This lid closes the belt case on top of a press. Positions are from the screw's axis; the motor's axis is at x = 226.27 mm.
- Case rim: 450.3 x 224 mm, corner radius 36 mm, starting at x = −112.
- 33 M4 button-head screws: ten at y = ±105, pitch 38, from x = −57.9; corners (−96.5, ±96.5) and (322.8, ±96.5); x = −105, y = ±19 and ±57; x = 331.3, y = 0, ±33 and ±66.
- Ten M6 screws on a 102 mm radius, every 30° except 60° and 300°. They clamp the lid onto 10 mm pads at 3.5 N m. Heads are 10 x 1.5 mm and must lie flush.
- Two 6 mm dowels at (−76.9, −102.5) and (303.1, 102.5) stand 1.2 mm into the lid, unseen from above.
- A plug with a 46.9 mm spigot closes an opening at the axis.
- A gasket lies below. IP54. 300 a year.

The lid is flat and has many holes, so it is laser cut from 5052 sheet. It is then chamfered, bored and counterbored on a vacuum plate and anodised.

The 3 mm thickness is divided at the M6 screws: 1.5 mm of counterbore makes the heads flush, and 1.5 mm stays under them. At 3.5 N m a screw pulls about 2.9 kN, which is 66 MPa under its head. The pads lie right below, so the thin metal is squeezed and does not bend.

The dowels end in blind pockets, 1.6 mm deep and 6.3 mm wide, milled from below. They place the lid and leave the top face whole. The opening is bored to 47 mm, with a small chamfer that leads a seal in. The outer top edge has a 2 mm chamfer, which still leaves flat metal under the M4 heads.

The part in CadQuery (millimetres):

```python
"""Case cover."""

import math
import cadquery as cq


def at_angle(radius, angle):
    return (radius * math.cos(math.radians(angle)), radius * math.sin(math.radians(angle)))


metric = {3: (0.5, 3.4, 6.5, 5.5, 2.5), 4: (0.7, 4.5, 8, 7, 3), 5: (0.8, 5.5, 10, 8.5, 4), 6: (1, 6.6, 11, 10, 5),
          8: (1.25, 9, 15, 13, 6), 10: (1.5, 11, 18, 16, 8), 12: (1.75, 13.5, 20, 18, 10)}
edge_break = 0.3
end_d = 47
belt_pitch = 8
belt_teeth = 112
motor_teeth, screw_teeth = 44, 66
module = belt_pitch / math.pi
small_r, large_r = module * motor_teeth / 2, module * screw_teeth / 2
free_length = belt_pitch * belt_teeth - math.pi * (small_r + large_r)
centres = (free_length + math.sqrt(free_length ** 2 - 8 * (large_r - small_r) ** 2)) / 4
case_half = 112
case_r = 36
cover_t, cover_chamfer = 3, 2
case_room = 93
rim_inset = 7
rim_pitch = 38
far_pitch = 33
rim_line, rim_corner = case_half - rim_inset, case_half - case_r + (case_r - rim_inset) * math.sqrt(0.5)
cover_screws = ([(centres / 2 + rim_pitch * (k - 4.5), -rim_line) for k in range(10)] + [(centres + rim_corner, -rim_corner)]
                + [(centres + rim_line, far_pitch * k) for k in range(-2, 3)] + [(centres + rim_corner, rim_corner)]
                + [(centres / 2 + rim_pitch * (4.5 - k), rim_line) for k in range(10)] + [(-rim_corner, rim_corner)]
                + [(-rim_line, rim_pitch * (1.5 - k)) for k in range(4)] + [(-rim_corner, -rim_corner)])  # M4
cover_dowels = [(centres / 2 + side * 5 * rim_pitch, side * (case_room + case_half) / 2) for side in (-1, 1)]
dowel_pocket_d = 6.3
dowel_pocket = 1.6
bridge_circle = 102
cover_sink_d = 12
low_head_h = 1.5
bridge_screws = [at_angle(bridge_circle, a) for a in range(0, 360, 30) if a not in (60, 300)]  # M6; the belt passes at the two gaps

dowel_pockets = cq.Workplane("XY").pushPoints(cover_dowels).circle(dowel_pocket_d / 2).extrude(dowel_pocket)

result = (
    cq.Workplane("XY", origin=(centres / 2, 0, 0))
    .rect(centres + 2 * case_half, 2 * case_half)
    .extrude(cover_t)
    .edges("|Z").fillet(case_r)
    .faces(">Z").edges().chamfer(cover_chamfer)
    .faces(">Z").workplane(origin=(0, 0, 0))
    .pushPoints(cover_screws).hole(metric[4][1])
    .faces(">Z").workplane(origin=(0, 0, 0))
    .pushPoints(bridge_screws).cboreHole(metric[6][1], cover_sink_d, low_head_h)
    .cut(dowel_pockets)
    .faces(">Z").workplane(origin=(0, 0, 0))
    .hole(end_d)
    .faces(">Z").edges(cq.selectors.NearestToPointSelector((0, 0, cover_t))).chamfer(edge_break)
)
```
